In a mist sprayer a float hangs on a lever and opens a feed valve as the pool falls. Design the lever. Sizes are from its hinge pin, with the float on the positive side.

- Pin: 4 mm, level, in a fork with a slot 8.5 mm wide.
- The valve's stem points down 16 mm on the negative side and needs up to 1.2 N to lift. The opening level must be adjustable.
- Float: solid PP, 50 mm across, 41 g, with a round tongue 40 mm across and 2 mm high on top, to be spin-welded to the lever.
- Room: basin walls at +103 and −39 mm along the lever, and 37 mm to its left. An upright pipe 20 mm across stands at +24, 19 mm left; another of 22 mm at +81, 40 mm right.
- Constantly in disinfectant mist.
- 200 a year.

The valve asks for 1.2 × 16 = 19 N mm. I put the float's centre 64 mm from the pin. Float and lever head together weigh about 53 g, which gives 0.52 × 64 = 33 N mm, a good reserve. At that reach the float still clears both pipes and the walls.

The lever is PP, because the float is PP and only like plastics spin-weld well. It is 8 mm thick, and its arm is 8 mm wide, which leaves 0.25 mm on each side in the fork. Its head is a 50 mm disc with a recess 40 mm wide and 2 mm deep for the float's tongue.

The pin's hole is 4.2 mm, for free movement. Under the valve stem the tail has an M3 thread for a level screw, so the opening point can be set after assembly.

The outline and the recess are milled from sheet in one clamping, and the holes are drilled and tapped. A laser would leave melted, sloping edges on PP this thick, and the arm's edges must run freely in the fork. The cutter leaves a small radius in the corners between arm and head, where it touches nothing.

The model, in CadQuery:

```python
"""Float lever."""

import cadquery as cq

FLOAT_ARM = 16
FLOAT_REACH = 64
LEVER_T = 8
LEVER_HOLE = 4.2
FLOAT_D = 50
TONGUE_D = 40
TONGUE_H = 2

arm = cq.Workplane("XY", origin=(-FLOAT_ARM - 5, 0, 0)).box(
    FLOAT_ARM + 5 + FLOAT_REACH, LEVER_T, LEVER_T, centered=(False, True, True)
)
float_disc = (
    cq.Workplane("XY", origin=(FLOAT_REACH, 0, -LEVER_T / 2))
    .circle(FLOAT_D / 2)
    .extrude(LEVER_T)
)
tongue = (
    cq.Workplane("XY", origin=(FLOAT_REACH, 0, -LEVER_T / 2))
    .circle(TONGUE_D / 2)
    .extrude(TONGUE_H)
)
lever_hole = cq.Workplane("XZ").circle(LEVER_HOLE / 2).extrude(LEVER_T / 2, both=True)
end_hole = (
    cq.Workplane("XY", origin=(-FLOAT_ARM, 0, 0))
    .circle(3 / 2)
    .extrude(LEVER_T / 2, both=True)
)

result = arm.union(float_disc).cut(tongue).cut(lever_hole).cut(end_hole)
```
